One hand of a toy robot is a crane hook that a child can turn all round at the wrist. Datum: the wrist's end face, with x along the arm toward the tip.

- Wrist: round face 24.2 mm across at x = 0; behind it a 1.9 mm wall with a 10.2 mm bore. The arm's two halves close round the hook.
- Behind the wall an O-ring, 10 × 2, is to be squeezed to 1.75 mm and gives the friction. The hollow there is about 18 × 15 mm, and free back to x = -5.2, where the tube of an arm screw stands.
- It catches a cord or wire loop 2 mm thick and carries 20 g.
- A child's hand may load it with 25 N across the arm, from any side, where the cord hangs.
- It reaches no further than x = 50.
- It should look like a crane's hook block with its pulley, and have no sharp point.

Turning all round without coming out calls for a headed stem: 10 mm across, with a 14 mm head that the arm's halves close behind. Between wall and head it leaves 1.75 mm for the O-ring. A crowned flange, 24.4 across and 3 mm thick in the middle, bears on the wrist's face.

The hook is ABS, injection moulded and parted in its middle plane, so both sides are alike. Shank and pulley are hollowed from both sides to a 1.6 mm web between rims, which keeps thick places from sinking. The stem is cored too.

The cord hangs at x = 37.6. There 25 N makes 940 N·mm at the wrist, about 19 MPa in the cored stem if it carried everything alone; ABS yields near 40.

The shank narrows from about 9 mm thick at the pulley to 5.4 at the bend. The mouth opens about 2.9 mm, enough for the 2 mm loop. The bend ends at x = 41.6, and the point is a blunt corner of about 85°.

The part in build123d (millimetres):

```python
"""Hook."""

from functools import cache
from math import radians, tan
from build123d import *

THIN = 1.5  # small mouldings
RIB = 1.2
DRAFT, LEAST_DRAFT = 1.0, 0.5
FIT = 0.1
REACH = 60  # takes cuts past the end of the hook
CUFF_D = 24.2
STEM_D, STEM_HEAD, WRIST_WALL = 10, (14, 1.4), 1.9
STEM_POCKET, STEM_POCKET_Y = 2, 2.2
CORD_SQUEEZED = 1.75
TOOL_FLANGE_T, TOOL_CROWN = 1.8, 3  # the crowned flange at its rim and in its middle
HOOK_BOSS = (15, 3.5)  # the round step under the pulley
PULLEY_AT, PULLEY_R, PULLEY_TOOTH, HOOK_W = 10, 9.2, 1.1, (4.6, 2.7)  # half widths at the pulley and at the bend
PULLEY_TEETH = (-120, -88, -56, 56, 88, 120)
PULLEY_DISC, PULLEY_NUT, PULLEY_EYE = (11, 2.2), (3.9, 3.2), 4
HOOK_BACK = [(14, 8.6), (22, 5.4), (35, 4)]
HOOK_BEND = [(41.6, -2.6), (33.5, -8.8)]
HOOK_POINT = [(31.2, -7), (30.8, -4.2)]
HOOK_THROAT = [(33.5, -5.2), (37.6, -2.5), (34, -0.2)]
HOOK_BELLY = [(20, -4.6), (14, -8)]
HOOK_RIM, HOOK_WEB, HOOK_KNEE = 1.1, 0.8, 22


def plane_at(plane, x=0, y=0, z=0, flip=False):
    """A plane parallel to another, at a point of it; flip turns it over about its x."""
    return Plane(plane.from_local_coords((x, y, z)), x_dir=plane.x_dir, z_dir=-plane.z_dir if flip else plane.z_dir)


def slope(angle):
    return tan(radians(angle))


def turned(profile, on=Plane.XY):
    """An outline of (radius, height) revolved about the plane's normal."""
    with BuildPart() as body:
        with BuildSketch(Plane.XZ):
            with BuildLine():
                Polyline(profile, close=True)
            make_face()
        revolve(axis=Axis.Z)
    return on * body.part


def post(on, d, length, draft=LEAST_DRAFT):
    """A round post, d across on the plane; it narrows along the normal, or widens if the draft is negative."""
    return turned([(0, 0), (d / 2, 0), (d / 2 - length * slope(draft), length), (0, length)], on)


def tapered(sketch, on, length, draft=DRAFT):
    """A sketch raised from a plane, narrowing by the draft."""
    with BuildPart() as body:
        extrude(sketch, amount=length, dir=(0, 0, 1), taper=draft)
    return on * body.part


def block(on, size, length, draft=LEAST_DRAFT, angle=0):
    """A rib, lug or pocket: a rectangle raised from a plane; it narrows, or widens if the draft is negative."""
    with BuildPart() as body:
        for height in (0, length):
            with BuildSketch(Plane.XY.offset(height)):
                Rectangle(*(side - 2 * height * slope(draft) for side in size), rotation=angle)
        loft(ruled=True)
    return on * body.part


def outline(points, grow=0):
    with BuildSketch() as sketch:
        with BuildLine():
            Polyline(points, close=True)
        make_face()
        if grow:
            offset(amount=grow, kind=Kind.INTERSECTION)
    return sketch.sketch


def rounded_post(on, d, length, edge, draft=DRAFT):
    with BuildPart() as body:
        add(post(Plane.XY, d, length, draft))
        fillet(body.edges().group_by(Axis.Z)[-1], edge)
    return on * body.part


def wrist_disc(start, thickness, d):
    """The upper half of a disc across the arm, with draft on its faces."""
    with BuildPart() as disc:
        add(post(Plane.YZ.offset(start), d, thickness, 0))
        add(block(plane_at(Plane.XY, start + thickness / 2), (thickness, 2 * d), d), mode=Mode.INTERSECT)
    return disc.part


def tool_root():
    """The upper half of a tool's crowned flange and its headed, cored stem."""
    neck, r = WRIST_WALL + CORD_SQUEEZED, CUFF_D / 2 + FIT
    with BuildPart() as root:
        with BuildSketch():
            with BuildLine():
                Polyline((TOOL_CROWN, 0), (0, 0), (0, r), (TOOL_FLANGE_T, r))
                TangentArc((TOOL_CROWN, 0), (TOOL_FLANGE_T, r), tangent=(0, 1))
            make_face()
        revolve(axis=Axis.X, revolution_arc=180)
        add(block(Plane.XY.shift_origin((TOOL_CROWN, 0, 0)), (2 * TOOL_CROWN, 4 * r), 2 * r), mode=Mode.INTERSECT)  # draft on the back
        add(post(Plane.YZ.offset(-neck - 0.5), STEM_D, neck + 1, 0).split(Plane.XY))
        add(wrist_disc(-neck - STEM_HEAD[1], STEM_HEAD[1], STEM_HEAD[0]))
        add([block(plane_at(Plane.XY, -neck / 2, way * STEM_POCKET_Y, THIN / 2), (neck - 0.8, STEM_POCKET), STEM_D, -DRAFT) for way in (1, -1)], mode=Mode.SUBTRACT)
    return root.part


def hook_outline():
    with BuildSketch() as sketch:
        with BuildLine():
            Polyline(*reversed(HOOK_BELLY), HOOK_THROAT[2])
            Polyline(HOOK_BELLY[1], *HOOK_BACK)
            ThreePointArc(HOOK_BACK[-1], *HOOK_BEND)
            ThreePointArc(HOOK_BEND[-1], *HOOK_POINT)
            Line(HOOK_POINT[-1], HOOK_THROAT[0])
            ThreePointArc(HOOK_THROAT)
        make_face()
    return sketch.sketch


@cache
def make_hook():
    wide, narrow = HOOK_W
    pulley = plane_at(Plane.XY, PULLEY_AT)
    with BuildPart() as shank:
        add(tapered(hook_outline(), Plane.XY, wide - 0.2))
        flank = outline([(HOOK_KNEE, wide - 0.2), (HOOK_BACK[-1][0] - 2, narrow), (REACH, narrow), (REACH, wide), (HOOK_KNEE, wide)])
        add(tapered(flank, Plane.XZ.offset(-REACH / 2), REACH, 0), mode=Mode.SUBTRACT)
        with BuildSketch(Plane.XY.offset(wide)):
            add(hook_outline())
            offset(amount=-HOOK_RIM, kind=Kind.INTERSECTION)
        extrude(amount=HOOK_WEB - wide, taper=DRAFT, mode=Mode.SUBTRACT)
    with BuildPart() as hook:
        add([shank.part, post(pulley, 2 * PULLEY_R, wide, DRAFT), post(pulley, 2 * (PULLEY_R + PULLEY_TOOTH - FIT), HOOK_WEB, 0)])
        for angle in PULLEY_TEETH:
            at = Vector(PULLEY_R, 0).rotate(Axis.Z, angle)
            add(block(plane_at(pulley, at.X, at.Y), (2 * PULLEY_TOOTH, 2.2), wide - FIT, DRAFT, angle))
        add(post(pulley.offset(HOOK_WEB), 2 * (PULLEY_R - RIB), wide, -DRAFT), mode=Mode.SUBTRACT)
        add(rounded_post(pulley, *PULLEY_DISC, 0.6))
        with BuildSketch(pulley):
            RegularPolygon(PULLEY_NUT[0], 6)
        extrude(amount=PULLEY_NUT[1])
        add(post(pulley.offset(1.2), PULLEY_EYE, wide, -3), mode=Mode.SUBTRACT)
        split(bisect_by=Plane.YZ.offset(TOOL_FLANGE_T / 2))
        add([tool_root(), wrist_disc(TOOL_FLANGE_T, HOOK_BOSS[1] - TOOL_FLANGE_T, HOOK_BOSS[0])])
        mirror(about=Plane.XY)
    return hook.part


result = make_hook()
```
